A 234 kg benchtop instrument stands on four levelling feet. A spanner turns the threaded stem while the foot itself stands still on the bench. This brief covers the foot only.

Heights are from the bench.

- The stem is of stainless steel 303. It has a 7.9 mm journal from 7.8 to 26 mm. Above that it is 12 mm thick, and this shoulder rests on the foot.
- A washer, 12 mm across and 1 mm thick, is screwed against the journal's lower end and keeps the foot on when the machine is lifted. Its screw head reaches down to 4.6 mm.
- The spanner flats start at 28 mm and must stay free.
- If the bench is uneven, two feet carry the machine: 234 x 9.81 / 2 = 1150 N each.
- The feet are in sight and are wiped with 70% ethanol.
- 600 a year.

The foot must spread 1150 N on the bench and let its stem turn under that load. It is turned from stainless bar, which stands up to ethanol without a coating that the stem would wear through, and is then polished.

The sole touches the bench over a 50 mm circle, less the recess: 1150 N / 1810 mm² = 0.6 MPa. The body widens to 56 mm above it.

An 8 mm bore, 18 mm long, guides the journal with 0.1 mm of play. The stem's shoulder rests on the flat top, 20 mm across, at 1150 N / 63 mm² = 18 MPa. Dry, that would be about 4 MPa too much: 303 on 303 can gall from about 14 MPa, and the stem may then seize in the foot instead of turning. So the shoulder and the journal are coated with anti-seize paste for stainless steel before the foot goes on, and what squeezes out is wiped off.

From below, a recess 14 mm wide and 8 mm deep takes the washer and keeps the screw head off the bench. The journal ends 0.2 mm below the recess's roof, so the washer clamps on the stem and the foot stays free to turn.

The top falls 4 mm toward its rim, so wiping liquid runs off instead of standing round the stem.

The model, in CadQuery:

```python
"""Foot."""

import cadquery as cq

FOOT_D = 56
SOLE_D = 52
FOOT_RIM = 22
FOOT_H = 26
FOOT_CROWN = 20  # the stem's shoulder turns on this flat: fit with anti-seize paste on shoulder and journal
FOOT_RECESS = (14, 8)
JOURNAL_D = 8
FOOT = [(SOLE_D - 2, 0), (SOLE_D, 1), (FOOT_D, FOOT_RIM - 8), (FOOT_D, FOOT_RIM), (FOOT_CROWN, FOOT_H)]  # turned outlines are diameters and heights


def turned(outline):
    """A solid of revolution about z, from diameters and heights."""
    points = [(0, outline[0][1]), *[(d / 2, z) for d, z in outline], (0, outline[-1][1])]
    return cq.Workplane("XZ").polyline(points).close().revolve(360, (0, 0, 0), (0, 1, 0))


foot = turned(FOOT).faces("<Z").workplane(origin=(0, 0, 0)).cboreHole(JOURNAL_D, *FOOT_RECESS)

result = foot
```
